Cover for a toy aircraft's motor pod, 300,000 a year. Datum: the rotor axis, x outward, heights from the ground, in mm.

A 4 x 4 boom arrives from −x at height 39.5; the cover slides along it into place. The boom's socket runs from x = −44.5, 7.4 wide, to x = −40.5, then 9.2 wide, at heights 35 to 43.1. The gear housing's back is at x = −23 and its top at 31.5; from there a pad 9.3 wide, its back at x = −23.25, runs up to the socket.

The motor, 12 x 10, stands at x = −15.8 in an open-topped pocket, 14.8 x 12.8 outside at its foot and ending at height 52. Its 4 mm rear bush ends at 57.5 and must be kept down. Solder tags at y = ±3 reach 58.7. The can may near 110 C.

A light board, 15 x 9.2 x 0.8, centred at x = −31 with its underside at 34.2, hangs on two pegs at x = −36.7 and carries the motor's socket at x = −25.8; it must be kept from dropping. Its lamp at x = −32 shines down. A boss facing −x at x = −27.2, height 50.2, takes a 1.4 x 4 screw.

The blades sweep down to height 64.5.

The can's heat rules out ABS, so this is glass-filled nylon, moulded along the boom, the way it also slides on. Walls are 1.1 mm.

The nose closes round the boom with a 4.15 mm square hole. Behind it the body widens to 12 mm over socket and board, and by its draft to 12.6 at the hood's front. The side walls end at x = −21.3, by the motor's pocket, and only a hood reaches on over the motor. Its top is at 62, about 2.5 mm under the blades. Ended at x = −21, the side walls' inner edges would overlap the pocket's round outside by up to 0.08 mm below height 40; x = −21.3 clears the pocket by 0.1 mm.

A rib inside the hood has a chamfered front. It rides up on the rear bush as the cover slides home, and presses it by 0.04 mm. Two rails in the floor end just under the light board's edges and keep it up.

One screw holds everything, in a recess in the slanted back, where a driver reaches it from the boom's side. A 2.6 mm hole lets the light out; a slide forms it, since it lies across the draw.

CAD program (CadQuery, mm):

```python
"""Motor cover."""

import math
import cadquery as cq

DRAFT = 0.7
BOOM = 4
BOOM_Z = 39.5
SMALL_CLEAR = 1.6
LEAD_IN = 0.3
MODULE = 0.4
GEAR_TEETH, PINION_TEETH = 68, 11
MOTOR_X = -MODULE * (GEAR_TEETH + PINION_TEETH) / 2
PRESS = 0.04
MOTOR_L = 25
MOTOR_BUSH_D, MOTOR_BUSH = 4, 1
MOTOR_SOCKET_X = -25.8
GUARD_TOP = 31.5
GUARD_BACK = -23
WALL = 1.1
SOCKET_LOW = 35
CHEEKS_W = 9.2
PEG_X = -36.7
COVER_SCREW_Z = 50.2
COVER_SEAM, COVER_NOSE = -21.3, -51.5  # the seam clears the motor pocket's round outside
COVER_LOW, COVER_BACK = 31.7, 48
COVER_W, COVER_WAIST = 12.6, -40
NOSE_W, NOSE_H, NOSE_L = 7.4, 8, 3.5
HOOD_TOP, HOOD_LOW = 62, 59
HOOD_FRONT, HOOD_BACK, HOOD_FOOT = -15.5, -29, -35.5
RECESS_X = -28.3
LED_X, LED_HOLE = -32, 2.6
LIGHT_T = 0.8
LIGHT_Z = SOCKET_LOW - LIGHT_T
RAIL_Y, RAIL_PLAY = 3.9, 0.05  # two rails keep the board on its pegs


def tan(angle):
    return math.tan(math.radians(angle))


def tapered_bar(start, end, width, low, top, y=0, taper=DRAFT):
    """A bar along x, its section given at the start and narrowing towards the end."""
    height = top - low
    inward = 2 * abs(end - start) * tan(taper)
    return (
        cq.Workplane("YZ", origin=(start, y, (low + top) / 2))
        .rect(width, height)
        .workplane(offset=end - start)
        .rect(width - inward, height - inward)
        .loft(ruled=True)
    )


def cover_form(inset):
    """The motor cover's outside, or with an inset the room in it."""
    rise = tan(DRAFT)
    front = HOOD_FRONT + inset
    low, top = COVER_LOW + inset, HOOD_TOP - inset
    nose = COVER_NOSE + (NOSE_L if inset else 0)
    half = NOSE_H / 2 - 0.4 * inset
    back = COVER_BACK - inset
    if inset:
        hood = (RECESS_X + inset, top - (front - RECESS_X) * rise), (RECESS_X + inset, back)
    else:
        hood = (HOOD_BACK, top - (front - HOOD_BACK) * rise), (HOOD_FOOT, back)
    side = [
        (front, low - (front - COVER_SEAM) * rise),
        (front, top),
        *hood,
        (COVER_WAIST + 0.2 * inset, back - 0.2),
        (nose, BOOM_Z + half),
        (nose, BOOM_Z - half),
        (COVER_WAIST + 0.2 * inset, low + (COVER_SEAM - COVER_WAIST) * rise),
    ]
    wide = COVER_W / 2 - inset
    plan = [
        (front, wide),
        (COVER_WAIST, wide - (front - COVER_WAIST) * rise),
        (nose, NOSE_W / 2 - 0.4 * inset),
    ]
    outline = plan + [(x, -y) for x, y in plan[::-1]]
    return (
        cq.Workplane("XZ")
        .polyline(side)
        .close()
        .extrude(COVER_W, both=True)
        .intersect(cq.Workplane("XY").polyline(outline).close().extrude(2 * HOOD_TOP))
    )


def cover_room():
    """The room in the motor cover, with a rail under each edge of the light board."""
    start = COVER_NOSE + NOSE_L
    top = LIGHT_Z - RAIL_PLAY + (PEG_X - start) * tan(DRAFT)
    room = cover_form(WALL)
    for y in (RAIL_Y + WALL, -RAIL_Y - WALL):
        room = room.cut(tapered_bar(start, MOTOR_SOCKET_X, 2 * WALL + 0.3, COVER_LOW, top, y=y))
    return room


def hood_rib():
    back, top = RECESS_X + WALL / 2, HOOD_TOP - WALL / 2
    low = GUARD_TOP + MOTOR_L + MOTOR_BUSH - PRESS - (MOTOR_X - MOTOR_BUSH_D / 2 - back) * tan(DRAFT)
    return (
        tapered_bar(back, HOOD_FRONT, WALL + 0.2, low, top)
        .faces(">X")
        .edges("<Z")
        .chamfer(2 * LEAD_IN)
    )


cover = cover_form(0).cut(cover_room())

# The side walls end at the seam, under the hood; the floor ends at the gear housing's back
cover = cover.cut(
    cq.Workplane("XZ")
    .polyline([(COVER_SEAM, 0), (0, 0), (0, HOOD_LOW + 0.5), (COVER_SEAM, HOOD_LOW)])
    .close()
    .extrude(COVER_W, both=True)
)
cover = cover.cut(
    cq.Workplane("XY", origin=(0, 0, COVER_LOW - 1))
    .polyline([
        (GUARD_BACK - 0.4, -CHEEKS_W / 2 - 0.3),
        (COVER_SEAM, -COVER_W / 2 + WALL),
        (COVER_SEAM, COVER_W / 2 - WALL),
        (GUARD_BACK - 0.4, CHEEKS_W / 2 + 0.3),
    ])
    .close()
    .extrude(2 * WALL + 0.5)
)

# A rib runs under the hood to its front, rides up on the motor's rear bush and keeps it down
cover = cover.union(hood_rib())

# Recess for the screw, in the slanted back
cover = cover.cut(
    tapered_bar(
        RECESS_X,
        HOOD_FOOT,
        COVER_W - 2 * WALL - 0.7,
        COVER_BACK + 0.2,
        HOOD_TOP - WALL - 0.2,
        taper=-DRAFT,
    )
)
cover = cover.cut(
    cq.Workplane("YZ", origin=(RECESS_X, 0, COVER_SCREW_Z)).circle(SMALL_CLEAR / 2).extrude(WALL)
)

cover = cover.cut(
    cq.Workplane("YZ", origin=(COVER_NOSE, 0, BOOM_Z)).rect(BOOM + 0.15, BOOM + 0.15).extrude(NOSE_L)
)
cover = cover.cut(
    tapered_bar(
        COVER_NOSE + NOSE_L,
        COVER_NOSE + NOSE_L - 1,
        BOOM + 1,
        BOOM_Z - (BOOM + 1) / 2,
        BOOM_Z + (BOOM + 1) / 2,
        taper=30,
    )
)
cover = cover.cut(
    cq.Workplane("XY", origin=(LED_X, 0, COVER_LOW)).circle(LED_HOLE / 2).extrude(2 * WALL)
)

result = cover
```
